This part joins an AGV drive wheel's fork to the inner ring of its steering bearing. Datum: steering axis; x is the wheel axis; angles run anticlockwise seen from the fork.

- Ring: 242.9 mm outside, twelve M10 on 202 mm, first at 15°. A harness fills its bore up to the joint.
- Fork: M10 threads at x −72.5 and 77.5, y ±112 and ±136; 8 mm dowels at (−72.5, −45), (77.5, 45).
- A fixed block passes 2 mm from the plate's ring side, at radius 132 to 154.
- Gearbox at radius 195, 221.5°: 80 mm spigot, four M6 on 100 mm at 45°. Its 72 mm pinion goes through the plate and meshes with the bearing's fixed outer ring.
- Radius 143: 12 mm stop pin at 200°, M8 × 1 switches at 192° and 208°.
- M6 nipple: radius 110, 339°.
- Clamp 100 × 92, 5 deep, M5 at (±44, ±34). Cables rise at x 60, within y ±22.5, some bending toward −x. Their couplers, up to 20 mm across, are passed up first.
- Gauge access: (0, −142.5), straight ahead. Steering stops at 148° each way.
- 29.4 kN load; 290 mm swing radius; 200 yearly.

The cheeks stand across the bearing ring, so much of the 29.4 kN passes straight through the thickness. I use 15 mm S355, plasma cut and then milled from the ring side. The ring's register, the gearbox bore and the dowel holes then come from one setting, which holds the 195 mm gear centres.

A recess 243 mm across and 1 mm deep centres the ring and leaves 14 mm for the M10 threads. Inside it, a pocket 154 mm across and 6 mm deep takes the clamp and its screw heads, so the harness keeps its full height.

The fork screws are countersunk 0.2 mm below the surface, because the fixed block passes 2 mm away. The stop pin's hole is blind, 13 mm deep. The cable slot is 50 × 46 mm, long toward −x where cables bend, with its edges broken. An 18 mm hole at (0, −142.5) admits the gauge pin. Its twin at (0, 142.5) would meet the gauge hole only at 180° of steering, past the 148° stop, so it can be left out. A second lobe carries a 38 mm bore. Nothing in the wheel uses either, so they can be left out too.

The part in CadQuery (millimetres):

```python
"""Plate, with its ring side on z = 0 and its fork side on z = 15."""

import math
import cadquery as cq

CLEARANCE = {3: 3.4, 5: 5.5, 6: 6.6, 8: 9, 10: 11}
SUNK_HEAD = 2.24  # ISO 10642 head, in diameters
EDGE, LEAD_IN = 0.5, 1
DOWEL = 8
RING = (3, 108)  # module, teeth
RING_PCD = 285
ZERO_ANGLE = 270  # a gauge pin through the plate finds straight ahead in a hole of the fixed outer ring, at this angle
RACE_D = 245
RACE_GAP = 1
INNER_PCD = 202
INNER_BOLTS = 12
NIPPLE_R = 110
NIPPLE_ANGLE = 339
STEER_TRIP, STEER_STOP = 142, 148  # braking from full speed takes 5.2 degrees
STOP_R = 143
STOP_ANGLE = 200
STOP_PIN = 12
STOP_PIN_DEPTH = 13
SWITCH_D = 8
SWITCH_LEAD = STEER_STOP - STEER_TRIP + 2
PLATE_T = 15
REGISTER_DEPTH = 1
REGISTER_BORE = 154
POCKET_DEPTH = 6  # inside the register, for the harness clamp
PLATE_R, PLATE_CENTRE, PLATE_BLEND = 182, (15, 0), 40
LOBE_AT, LOBE_R, LOBE_BORE = (160, -114), 49, 38
TAB = [(-30, -176), (-174, -186), (-200, -168), (-200, -96), (-190, -82), (-30, -82)]
ACCESS_D = 18
CABLE_SLOT, CABLE_SLOT_X, CABLE_SLOT_R = (50, 46), 47, 8
FORK_X = 2.5
FORK_GAP = 125
CHEEK_T = 25
BRAKE_CHEEK_X, MOTOR_CHEEK_X = FORK_X - FORK_GAP / 2, FORK_X + FORK_GAP / 2  # inner faces
FOOT_SCREWS = (-136, -112, 112, 136)
FOOT_SINK = 0.2
FOOT_DOWEL = 45
BRACKET_SCREW = (44, 34)
BOX_PCD = 100
BOX_SPIGOT = 80
PINION = (3, 22)  # module, teeth
PINION_ANGLE = 221.5


def pitch_radius(gear):
    module, teeth = gear
    return module * teeth / 2


def polar(radius, angles):
    return [(radius * math.cos(math.radians(a)), radius * math.sin(math.radians(a))) for a in angles]


def around(diameter, count):
    """An even bolt circle whose holes straddle the x axis."""
    return polar(diameter / 2, [(k + 0.5) * 360 / count for k in range(count)])


def four(x, y):
    return [(x, y), (-x, y), (-x, -y), (x, -y)]


def from_below(points):
    """The points in the coordinates of the underside, whose y axis is reversed."""
    return [(x, -y) for x, y in points]


PINION_AT = polar(pitch_radius(RING) + pitch_radius(PINION), [PINION_ANGLE])[0]
SWITCH_AT, STOP_AT = polar(STOP_R, [STOP_ANGLE - SWITCH_LEAD, STOP_ANGLE + SWITCH_LEAD]), polar(STOP_R, [STOP_ANGLE])
NIPPLE_AT = polar(NIPPLE_R, [NIPPLE_ANGLE])
CHEEK_MIDDLES = (BRAKE_CHEEK_X - CHEEK_T / 2, MOTOR_CHEEK_X + CHEEK_T / 2)
FOOT_SCREWS_AT = [(x, y) for x in CHEEK_MIDDLES for y in FOOT_SCREWS]
FOOT_DOWELS_AT = [(CHEEK_MIDDLES[0], -FOOT_DOWEL), (CHEEK_MIDDLES[1], FOOT_DOWEL)]
BOX_SCREWS_AT = [(PINION_AT[0] + x, PINION_AT[1] + y) for x, y in around(BOX_PCD, 4)]
ACCESS_AT = polar(RING_PCD / 2, (ZERO_ANGLE - 180, ZERO_ANGLE))
TOP = cq.Workplane("XY", origin=(0, 0, PLATE_T))
UNDERSIDE = cq.Workplane(cq.Plane(origin=(0, 0, 0), xDir=(1, 0, 0), normal=(0, 0, -1)))


def on_circle(edge, centre, radius):
    """Whether an upright edge stands on the circle."""
    middle = edge.Center()
    return abs(math.dist((middle.x, middle.y), centre) - radius) < 0.01


def is_open_and_level(edge):
    return not edge.IsClosed() and abs(edge.startPoint().z - edge.endPoint().z) < 0.01


INNER_D = RACE_D - 2 * RACE_GAP

lobe = cq.Workplane("XY").moveTo(*LOBE_AT).circle(LOBE_R).extrude(PLATE_T)
tab = cq.Workplane("XY").polyline(TAB).close().extrude(PLATE_T)
plate = (
    cq.Workplane("XY")
    .moveTo(*PLATE_CENTRE)
    .circle(PLATE_R)
    .extrude(PLATE_T)
    .union(lobe)
    .edges("|Z")
    .filter(lambda e: on_circle(e, LOBE_AT, LOBE_R) and on_circle(e, PLATE_CENTRE, PLATE_R))
    .fillet(PLATE_BLEND)
    .union(tab)
    .edges("|Z")
    .filter(lambda e: e.Center().x < 0 and on_circle(e, PLATE_CENTRE, PLATE_R))
    .fillet(PLATE_BLEND / 2)
)

cable_slot = (
    cq.Workplane("XY", origin=(CABLE_SLOT_X, 0, 0))
    .box(*CABLE_SLOT, PLATE_T, centered=(True, True, False))
    .edges("|Z")
    .fillet(CABLE_SLOT_R)
)
pocket = cq.Workplane("XY").circle(REGISTER_BORE / 2).extrude(POCKET_DEPTH)
register = cq.Workplane("XY").circle(INNER_D / 2).circle(REGISTER_BORE / 2).extrude(REGISTER_DEPTH)
plate = (
    plate.cut(cable_slot)
    .cut(pocket)
    .edges()
    .filter(is_open_and_level)
    .chamfer(EDGE)  # the rim and the cable slot
    .cut(register)
)

for points, diameter in (([PINION_AT], BOX_SPIGOT), ([LOBE_AT], LOBE_BORE), (ACCESS_AT, ACCESS_D)):
    plate = plate.copyWorkplane(TOP).pushPoints(points).cskHole(diameter, diameter + 2 * LEAD_IN, 90)
    plate = plate.copyWorkplane(UNDERSIDE).pushPoints(from_below(points)).cskHole(diameter, diameter + 2 * EDGE, 90)

for points, diameter in ((FOOT_DOWELS_AT, DOWEL), (around(INNER_PCD, INNER_BOLTS), 10), (BOX_SCREWS_AT + NIPPLE_AT, 6), (four(*BRACKET_SCREW), 5),
                         (SWITCH_AT, SWITCH_D)):
    plate = plate.copyWorkplane(TOP).pushPoints(points).hole(diameter)

plate = plate.copyWorkplane(UNDERSIDE).pushPoints(from_below(STOP_AT)).hole(STOP_PIN, STOP_PIN_DEPTH)
plate = (
    plate.copyWorkplane(UNDERSIDE)
    .pushPoints(from_below(FOOT_SCREWS_AT))
    .cskHole(CLEARANCE[10], 10 * SUNK_HEAD + 2 * FOOT_SINK, 90)
)

result = plate
```
